Something has to hold a soft actuator to a finger at two places, fit fingers from 17 to 20 mm thick as well as the 16.2 mm one it is first set to, and go on a clenched hand without being threaded over the fingertip. The actuator's cloth is sewn to it on the back of the finger, so only the palm side is free for closing; on a long finger, measured from the knuckle, the web reaches to about 20 mm and the middle joint lies at 42 mm. The actuator pushes with up to 14 N along the finger. Two hem tapes in the edges of its cloth, which do not stretch and are sewn to the part, carry this push back to the glove. The part touches skin, and eight on each glove make 160,000 a year.

A closed ring cannot go over a fist, so this is an open band of stretch hook-and-loop tape, faced on both sides: soft loops inside, on the skin, and hooks outside. The tape is 1 mm thick, and a laser cuts it hot, which seals the ends against fraying.

At 12 mm wide, it fits between the web and the crease of the middle joint. Wrapped, it is 15.9 mm across inside, so it sits slightly tight on a 16.2 mm finger and does not wander. It cannot hold the actuator's push by friction: at a coefficient of 0.5, 14 N would need 28 N on pi x 16.2 x 12 = 611 mm², or 46 kPa, which is well above blood pressure. The hem tapes take the push.

With its short straight ends, the tape laps itself from 21° to 181° on the palm side, clear of the sewn cloth. That is about 25 mm of grip. A 20 mm finger needs pi x 4.1 = 13 mm more length, which still leaves about 12 mm. The outer layer climbs over the inner end in a short ramp.

CAD program (CadQuery, mm):

```python
"""Sleeve. A finger loop of stretch hook-and-loop tape, sewn under the actuator's cloth. It opens flat, and closes on fingers from 16 to 20 across. z runs along the finger, and y toward the palm"""

import math
import cadquery as cq

LOOP_R = 7.95
LOOP_T = 1
LOOP_W = 12
LOOP_LAP = (30, 172)
LOOP_RAMP_R = 3
LAYER_GAP = 0.15


def spot(angle, x, y):
    a = math.radians(angle)
    return x * math.cos(a) - y * math.sin(a), x * math.sin(a) + y * math.cos(a)


def band_runs(corners):
    """The straight runs of a band that is led anticlockwise round corners (x, y, inner radius): (start, end, outward direction)."""
    runs = []
    for (x0, y0, r0), (x1, y1, r1) in zip(corners, corners[1:]):
        angle = math.atan2(y1 - y0, x1 - x0) - math.acos((r0 - r1) / math.hypot(x1 - x0, y1 - y0))
        out = cq.Vector(math.cos(angle), math.sin(angle))
        runs.append((cq.Vector(x0, y0) + out * r0, cq.Vector(x1, y1) + out * r1, out))
    return runs


def make_band(corners, thick, z0, wide):
    runs = band_runs(corners)
    inner = [(start, end) for start, end, _ in runs]
    outer = [(end + out * thick, start + out * thick) for start, end, out in reversed(runs)]

    profile = cq.Workplane("XY", origin=(0, 0, z0)).moveTo(inner[0][0].x, inner[0][0].y)
    for side in (inner, outer):
        (start, end), *others = side
        if side is outer:
            profile = profile.lineTo(start.x, start.y)
        profile = profile.lineTo(end.x, end.y)
        for start, end in others:
            profile = profile.tangentArcPoint((start.x, start.y), relative=False).lineTo(end.x, end.y)
    return profile.close().extrude(wide)


def loop_band(wide):
    """It laps on the palm's side, clear of the actuator's cloth."""
    step, (first, last) = LOOP_T + LAYER_GAP, LOOP_LAP
    start = spot(first, LOOP_R, -1.2)
    ramp = spot(first, LOOP_R + step - LOOP_RAMP_R + 0.05, -0.8)
    end = spot(last, LOOP_R + step, 1.5)
    return [(*start, 0), (0, 0, LOOP_R), (*ramp, LOOP_RAMP_R), (0, 0, LOOP_R + step), (*end, 0)], LOOP_T, -wide / 2, wide


wide = LOOP_W

result = make_band(*loop_band(wide))
```
